It keeps a keyed wheel from walking off the end of its axle. The 20 mm axle ends flush with the outer face of the wheel's boss, which is 38.6 mm across, and has an M6 thread 16 mm deep in its centre. Sideways scrub on the track can push the wheel outward with about 250 N. The wheel turns at up to 18 rpm beside people's legs, so nothing should catch on clothing. Indoors, dry; 800 are made a year.

A disc that bridges axle and boss does this job with one central screw. I turn it from free-cutting bar and zinc plate it. At 38 mm across it covers the boss face almost to its edge and does not stand out beyond it.

To leave nothing that catches, the screw is countersunk. The 13.5 mm countersink for an M6 head goes 3.5 mm deep, so a 6 mm thick disc keeps 2.5 mm of full metal under it, round a 6.6 mm hole. An M6 x 20 screw then reaches 14 mm into the axle's 16 mm of thread. The load of 250 N is small for either. The outer edge has a 1 mm chamfer.

CAD program (CadQuery, mm):

```python
"""Wheel washer."""

import cadquery as cq

CLEAR = {3: 3.4, 4: 4.5, 4.2: 4.6, 5: 5.5, 6: 6.6, 8: 9, 10: 11}
WHEEL_WASHER_D, WHEEL_WASHER_T, WHEEL_SINK = 38, 6, 13.5

result = (
    cq.Workplane("XY")
    .circle(WHEEL_WASHER_D / 2)
    .extrude(WHEEL_WASHER_T)
    .faces(">Z")
    .edges()
    .chamfer(1)
    .faces(">Z")
    .workplane(origin=(0, 0, WHEEL_WASHER_T))
    .cskHole(CLEAR[6], WHEEL_SINK, 90)  # for an ISO 10642 M6 head
)
```
